Design the hollow shaft that turns a vacuum chuck: 60 rpm, endless, up to 0.8 N m. Heights are from the lower bearing's underside.

- Bearings: 12 mm bore, 6 wide, at 0 and 34.5; inner rings 15.8 outside. A loose spacer lies between them.
- On the upper outer ring lies a spring washer, 19.6 mm bore, up to 41.7. The housing's throat above it is 21 mm.
- An M12 x 1 nut, 8 high, with its top at -5.5, clamps the rings through a collar.
- Pulley (-30 to -14) and sensor disc (-36.5 to -30) have 10 mm bores and set screws.
- A rotary vacuum joint, M5, seats at -37.
- The chuck hub's underside is at 46. It has a 12 mm H7 bore, 12 deep, a central M4 screw with a 1.6 mm bore that passes the vacuum, and a 2.5 mm drive pin at radius 9.1 that stands down 1.8.

The hub joint must hold vacuum, and the chuck must run true. 300 a year.

One piece of 303 stainless, turned and then ground on its seats, keeps bearings and chuck on one axis. It is 94.5 mm long with a 3 mm vacuum bore.

Diameters step up from the tail so that drive and bearings slide on from below: 10 mm for disc and pulley, then 12 mm for nut and bearings. A 15.5 mm collar stops the upper inner ring. It is 1.5 mm high, which lifts the wide shoulder just over the spring washer. That shoulder is 19 mm, passes the 21 mm throat, and squares the chuck. A nose of 11.98 mm centres it.

A groove 1.2 mm deep in the nose squeezes a 1.5 mm O-ring by 20%. A notch of 2.6 mm in the shoulder takes the drive pin, so the M4 thread only pulls.

Reliefs give the grinding wheel and thread tool a run-out. The thinnest, 9.4 mm in diameter at the pulley's upper end, sees about 5 MPa at 0.8 N m. A flat 0.5 mm deep on the tail gives set screws a face to bear on.

The part in build123d (millimetres):

```python
"""Spindle. Its lower end lies on z = 0, 37 below the lower bearing's underside; names in _Z are heights over the machine's floor."""

from build123d import *

UP = (0, 0, 1)
DOWN = (0, 0, -1)
RIGHT = (1, 0, 0)
REAR = (0, 1, 0)
PITCH = {2.5: 0.45, 3: 0.5, 4: 0.7, 5: 0.8, 6: 1}
THREAD_DEPTH = {2.5: 6.5, 3: 8, 4: 10}  # of blind holes
SLIP_FIT = 0.02
SLEEVE_PLAY = 0.1
FACE_GROOVE = 1.2
PORT = 5
PORT_DEPTH = 4.5
CARRIAGE_Z = 114
CARRIAGE_H = 35
FLAT = 0.5  # depth of the flats under set screws
LIFT_STROKE = 15  # of the lift that carries the spindle
PLATE_Z = CARRIAGE_Z + CARRIAGE_H
PLATE_T = 6
PLATE_TOP = PLATE_Z + PLATE_T
CYLINDER_L = 37
PISTON_ROD_OUT = 3.5
PISTON_ROD_TOP = PLATE_TOP + CYLINDER_L + PISTON_ROD_OUT + LIFT_STROKE
FLOAT_FLANGE_T = 14
DECK_Z = PISTON_ROD_TOP + FLOAT_FLANGE_T
DECK_T = 6
DECK_TOP = DECK_Z + DECK_T
SPINDLE_BEARING = (12, 24, 6, 15.8)  # 6901: bore, outside, width, inner ring
SPINDLE_D, SPINDLE_TAIL_D, SPINDLE_COLLAR_D, SPINDLE_COLLAR_H, SPINDLE_BORE = SPINDLE_BEARING[0], 10, 15.5, 1.5, 3
SPINDLE_NOSE_D, SPINDLE_NOSE_L, SHOULDER_D, SHOULDER_H = SPINDLE_D - SLIP_FIT, 11.5, 19, 4  # they centre the chuck and square it
LEAD_IN = 0.5
GRINDING_RELIEF, THREAD_RELIEF = (1, 0.3), (2, 0.8)  # width, depth
LOWER_BEARING_Z, SPACER_L = DECK_TOP - 1, 28.5  # the lower bearing sits 1 deep in the deck, the plate under the housing
UPPER_BEARING_Z = LOWER_BEARING_Z + SPINDLE_BEARING[2] + SPACER_L
BEARINGS_TOP = UPPER_BEARING_Z + SPINDLE_BEARING[2]
LOCK_NUT_TOP = DECK_Z - 0.5
LOCK_NUT_H = 8
LOCK_THREAD_L = 9.5
PULLEY_L = 16
PULLEY_Z = LOCK_NUT_TOP - LOCK_NUT_H - 0.5 - PULLEY_L
DISC_H = 6.5
DISC_Z = PULLEY_Z - DISC_H
SPINDLE_Z = DISC_Z - LEAD_IN
HUB_Z = BEARINGS_TOP + SPINDLE_COLLAR_H + SHOULDER_H
CHUCK_SCREW = (4, 12)
DRIVE_PIN_D = 2.5
DRIVE_PIN_R = 9.1
DRIVE_NOTCH_W = DRIVE_PIN_D + SLEEVE_PLAY
RING_GROOVE_W = 2
NOSE_RING_Z = HUB_Z + 7
THREAD_AT, COLLAR_AT, NOSE_AT, RING_AT = (z - SPINDLE_Z for z in (PULLEY_Z + PULLEY_L, BEARINGS_TOP, HUB_Z, NOSE_RING_Z - RING_GROOVE_W / 2))
SHOULDER_AT, SPINDLE_L = NOSE_AT - SHOULDER_H, NOSE_AT + SPINDLE_NOSE_L
RING_GROOVE = (SPINDLE_D, RING_AT, RING_GROOVE_W, FACE_GROOVE)
SPINDLE_RELIEFS = {"tail": (SPINDLE_TAIL_D, THREAD_AT - GRINDING_RELIEF[0], *GRINDING_RELIEF), "thread": (SPINDLE_D, THREAD_AT + LOCK_THREAD_L, *THREAD_RELIEF),
                   "journal": (SPINDLE_D, COLLAR_AT - GRINDING_RELIEF[0], *GRINDING_RELIEF), "nose": (SPINDLE_D, NOSE_AT, *GRINDING_RELIEF)}
SPINDLE_FLAT_AT, SPINDLE_FLAT_L = 1.5, 12  # under the set screws of disc and pulley


def at(point, way=UP, across=None):
    """A place whose z points along way, and whose x along across."""
    across = across or (REAR if way[0] else RIGHT)
    return Location(Plane(origin=point, x_dir=across, z_dir=way))


def block(xs, ys, zs, mode=Mode.ADD):
    """A box between the given limits."""
    with Locations((min(xs), min(ys), min(zs))):
        Box(*(abs(b - a) for a, b in (xs, ys, zs)), align=Align.MIN, mode=mode)


def turned(*profile):
    """Revolves a closed profile of (diameter, z) about z."""
    with BuildSketch(Plane.XZ) as section:
        Polygon(*[(d / 2, z) for d, z in profile], align=None)
    revolve(section.sketch, Axis.Z)


def drilled(points, face, d, depth):
    """Holes into the face that looks along face."""
    with Locations(*[at(p, face) for p in points]):
        Cylinder(d / 2, depth, align=(Align.CENTER, Align.CENTER, Align.MAX), mode=Mode.SUBTRACT)


def tapped(points, face, m, depth=None):
    """Blind threads, with the tap drill running on for two pitches."""
    depth = depth or THREAD_DEPTH[m]
    drilled(points, face, m - PITCH[m], depth + 2 * PITCH[m])
    drilled(points, face, m, depth)


with BuildPart() as spindle:
    turned((0, 0), (SPINDLE_TAIL_D - 2 * LEAD_IN, 0), (SPINDLE_TAIL_D, LEAD_IN), (SPINDLE_TAIL_D, THREAD_AT), (SPINDLE_D - 2 * LEAD_IN, THREAD_AT),
           (SPINDLE_D, THREAD_AT + LEAD_IN), (SPINDLE_D, COLLAR_AT), (SPINDLE_COLLAR_D, COLLAR_AT), (SPINDLE_COLLAR_D, SHOULDER_AT),
           (SHOULDER_D, SHOULDER_AT), (SHOULDER_D, NOSE_AT), (SPINDLE_NOSE_D, NOSE_AT), (SPINDLE_NOSE_D, SPINDLE_L - LEAD_IN),
           (SPINDLE_NOSE_D - 2 * LEAD_IN, SPINDLE_L), (0, SPINDLE_L))
    with BuildSketch(Plane.XZ):
        for d, z, width, depth in (*SPINDLE_RELIEFS.values(), RING_GROOVE):
            with Locations((d / 2 - depth, z)):
                Rectangle(2 * depth, width, align=Align.MIN)
    revolve(axis=Axis.Z, mode=Mode.SUBTRACT)
    Hole(SPINDLE_BORE / 2)  # vacuum passage, gun-drilled
    tapped([(0, 0, 0)], DOWN, PORT, PORT_DEPTH)
    tapped([(0, 0, SPINDLE_L)], UP, CHUCK_SCREW[0])
    block((-SPINDLE_D, SPINDLE_D), (SPINDLE_TAIL_D / 2 - FLAT, SPINDLE_D), (SPINDLE_FLAT_AT, SPINDLE_FLAT_AT + SPINDLE_FLAT_L), Mode.SUBTRACT)
    block((-DRIVE_NOTCH_W / 2, DRIVE_NOTCH_W / 2), (DRIVE_PIN_R - DRIVE_NOTCH_W / 2, SHOULDER_D), (SHOULDER_AT, NOSE_AT), Mode.SUBTRACT)

result = spindle.part
```
